A MIG torch is live while it welds, at up to about 100 V. Its metal stem is held in a metal clamp on a robot, and no current may pass from one to the other.

- Stem: Ø27.98, with a Ø3 key, half sunk, that rises 7 mm from the lower end of the sleeve's place.
- Live metal shoulders close against both ends of that place, Ø40 below and Ø36 above.
- Clamp: two halves with a Ø34 bore, 30 mm high, closing from the sides. A Ø4 pin stands 1.3 mm into that bore, at half the clamp's height and opposite the key.
- The torch may neither turn nor slide in the clamp.
- The clamp's grip must last in the warmth beside the torch.
- Metal dust settles on everything.
- 600 a year.

Dust could bridge a slit, so the sleeve is closed all round. It slides over the stem from the end, and the clamp squeezes its 3 mm wall onto the metal. Soft plastics such as nylon creep under a clamp when warm; phenolic laminate keeps its thickness. It is turned, then milled for key and pin.

Rims of Ø39, 4 mm thick, stand at both ends with 30.2 mm between them. They hold the torch lengthwise. They also keep the torch's live shoulders 4 mm away from the clamp, where a plain sleeve of the clamp's height would leave almost no gap.

The keyway is 8 mm long and open at the lower end. It and the pin's blind hole each go halfway through the wall. They lie on opposite sides, so about 1.5 mm of laminate remains at each.

The model, in FreeCAD:

```python
"""Insulating sleeve. Closed all round; the clamp squeezes it onto the stem. Its keyway and its pin's hole leave half the wall.
The origin lies on the axis at half the sleeve's height; the lower end is at z = -19.1."""

import FreeCAD as App
import Part
from FreeCAD import Vector

CLOSE = 0.02
LEAD_IN = 0.5
CLAMP_H = 30
TORCH_STEM, SLEEVE_D, SLEEVE_RIM_D, SLEEVE_RIM = 28, 34, 39, 4
HOLDER_PIN_M = 4
SLEEVE_PIN_OUT = 1.3
TORCH_KEY_M, KEYWAY_DEPTH = 3, 8  # half sunk in the stem

RIGHT = Vector(1, 0, 0)

SLEEVE_END = CLAMP_H / 2 + 0.1 + SLEEVE_RIM


def insulating_sleeve_profile():
    """The corners (r, z) of the turned profile."""
    bore, neck, rim = TORCH_STEM / 2, SLEEVE_D / 2, SLEEVE_RIM_D / 2
    shoulder = SLEEVE_END - SLEEVE_RIM
    return [
        (bore, -SLEEVE_END + LEAD_IN),
        (bore + LEAD_IN, -SLEEVE_END),
        (rim - LEAD_IN, -SLEEVE_END),
        (rim, -SLEEVE_END + LEAD_IN),
        (rim, -shoulder),
        (neck, -shoulder),
        (neck, shoulder),
        (rim, shoulder),
        (rim, SLEEVE_END - LEAD_IN),
        (rim - LEAD_IN, SLEEVE_END),
        (bore + LEAD_IN, SLEEVE_END),
        (bore, SLEEVE_END - LEAD_IN),
    ]


def make_ring(profile):
    points = [Vector(r, 0, z) for r, z in profile]
    face = Part.Face(Part.makePolygon(points + points[:1]))
    return face.revolve(Vector(0, 0, 0), Vector(0, 0, 1), 360)


def keyway():
    width = TORCH_KEY_M + CLOSE
    below = 1  # runs out through the lower end
    z = -SLEEVE_END - below
    slot = Part.makeBox(TORCH_STEM / 2, width, KEYWAY_DEPTH + below, Vector(0, -width / 2, z))
    end = Part.makeCylinder(width / 2, KEYWAY_DEPTH + below, Vector(TORCH_STEM / 2, 0, z))
    return slot.fuse(end).removeSplitter()


def sleeve_pin_hole():
    outside = 1  # starts clear of the round surface
    depth = SLEEVE_PIN_OUT + 0.2
    return Part.makeCylinder((HOLDER_PIN_M + CLOSE) / 2, depth + outside, Vector(-SLEEVE_D / 2 - outside, 0, 0), RIGHT)


sleeve = make_ring(insulating_sleeve_profile())
sleeve = sleeve.cut(keyway())
sleeve = sleeve.cut(sleeve_pin_hole())

result = sleeve.removeSplitter()
Part.show(result)
```
